This gear turns the roller brush of a robot vacuum. The owner can pull the brush out and leave the drive idle. Positions run outward from the outer face of the brush chamber's end wall.

- Inner bearing: plain bore from −2 to 5.9 mm, 10.6 mm wide at its outer end, narrowing inward by 0.6° a side.
- Outer bearing: 3.6 mm hole from 11.4 to 14.6 mm, with a thrust face round it.
- Driving gear: nylon, module 0.6, 36 teeth, shift −0.3, 17.4 mm away, from 6 to 11.3 mm. This gear needs 22 teeth.
- The case wall is 8 mm from the axis.
- The brush has a 5 mm square end, which plugs in from the chamber.
- 0.04 N·m at 1,200 rpm, peak 0.15 N·m.
- Dust and hair on the chamber's side; 200,000 a year.

At 1,200 rpm the large journal rubs at about 0.65 m/s, so low friction decides the material: acetal, which also suits the nylon driver.

The teeth are module 0.6 with a shift of +0.3 and fill the 5.3 mm of the driver. Their tip radius of 7.3 mm clears the wall. The peak tooth force is 0.15/0.0066 = 23 N.

A hollow journal, 10.4 mm at the teeth, tapers by 0.6° like its bearing, so the play stays at 0.2 mm. It runs 2 mm past the bearing into the chamber. On the outer side a 3.4 mm stub turns in the small hole. With a bearing on each side of the teeth, the gear does not tilt under load.

The socket is 5.2 mm square at its bottom and widens toward the mouth, so the core draws and the brush finds its way in. It is 13.3 mm deep and blind, with 2 mm left at the end, so dirt from the chamber cannot pass through it into the gearbox.

CAD program (CadQuery, mm):

```python
"""Roller gear. Its square socket drives the roller brush."""

import math
import cadquery as cq


def step(start, length, angle):
    """The point that lies at this distance and angle from another."""
    return start[0] + length * math.cos(math.radians(angle)), start[1] + length * math.sin(math.radians(angle))


THIN = 2
FINE_DRAFT = 0.6
RUN = 0.2
PRESSURE, BACKLASH = 20, 0.06
ROLLER_WHEEL = (0.6, 22, 0.3)
GEAR_HIGH = 11.3
CASE_W = 13.4
HUB_D, SQUARE = 10.4, 5  # the hollow journal at the teeth, and the brush's square
ROLLER_GEAR_LOW = 6


def teeth(gear, z0, z1):
    """Involute spur teeth; one of them points along x."""
    module, count, shift = gear
    pressure, pitch = math.radians(PRESSURE), module * count / 2
    base, root, tip = pitch * math.cos(pressure), pitch - module * (1.25 - shift), tip_radius(gear)
    involute = lambda angle: math.tan(angle) - angle
    half = (module * (math.pi / 2 + 2 * shift * math.tan(pressure)) - BACKLASH) / 2 / pitch + involute(pressure)
    low = max(root, base)
    middle = 0.6 * low + 0.4 * tip
    at = lambda r, k, side: step((0, 0), r, 360 * k / count + side * math.degrees(half - involute(math.acos(min(base / r, 1)))))
    outline = cq.Workplane("XY", origin=(0, 0, z0)).moveTo(*at(root, 0, -1))
    for k in range(count):
        if k:
            outline = outline.lineTo(*at(root, k, -1))
        if low > root:
            outline = outline.lineTo(*at(low, k, -1))
        outline = (
            outline.threePointArc(at(middle, k, -1), at(tip, k, -1))
            .lineTo(*at(tip, k, 1))
            .threePointArc(at(middle, k, 1), at(low, k, 1))
        )
        if low > root:
            outline = outline.lineTo(*at(root, k, 1))
    return outline.close().extrude(z1 - z0)


def tip_radius(gear):
    module, count, shift = gear
    return module * (count / 2 + shift + (0.9 if shift > 0 else 1))


def square(z0, z1):
    """The brush's socket, SQUARE wide at its end z0; it widens toward its mouth at z1."""
    mouth = SQUARE + RUN + 2 * (z0 - z1) * math.tan(math.radians(FINE_DRAFT))
    return cq.Workplane("XY", origin=(0, 0, z1)).rect(mouth, mouth).extrude(z0 - z1, taper=FINE_DRAFT)


hub_low = -4
hub_end = HUB_D / 2 - (ROLLER_GEAR_LOW - hub_low) * math.tan(math.radians(FINE_DRAFT))
hub = (
    cq.Workplane("XZ")
    .polyline([(0, hub_low), (hub_end, hub_low), (HUB_D / 2, ROLLER_GEAR_LOW), (0, ROLLER_GEAR_LOW)])
    .close()
    .revolve(360, (0, 0), (0, 1))
)
pin = cq.Workplane("XY", origin=(0, 0, GEAR_HIGH)).circle(3.4 / 2).extrude(CASE_W + 0.4 - GEAR_HIGH)

result = (
    teeth(ROLLER_WHEEL, ROLLER_GEAR_LOW, GEAR_HIGH)
    .union(hub)
    .union(pin)
    .cut(square(GEAR_HIGH - THIN, -5))
)
```
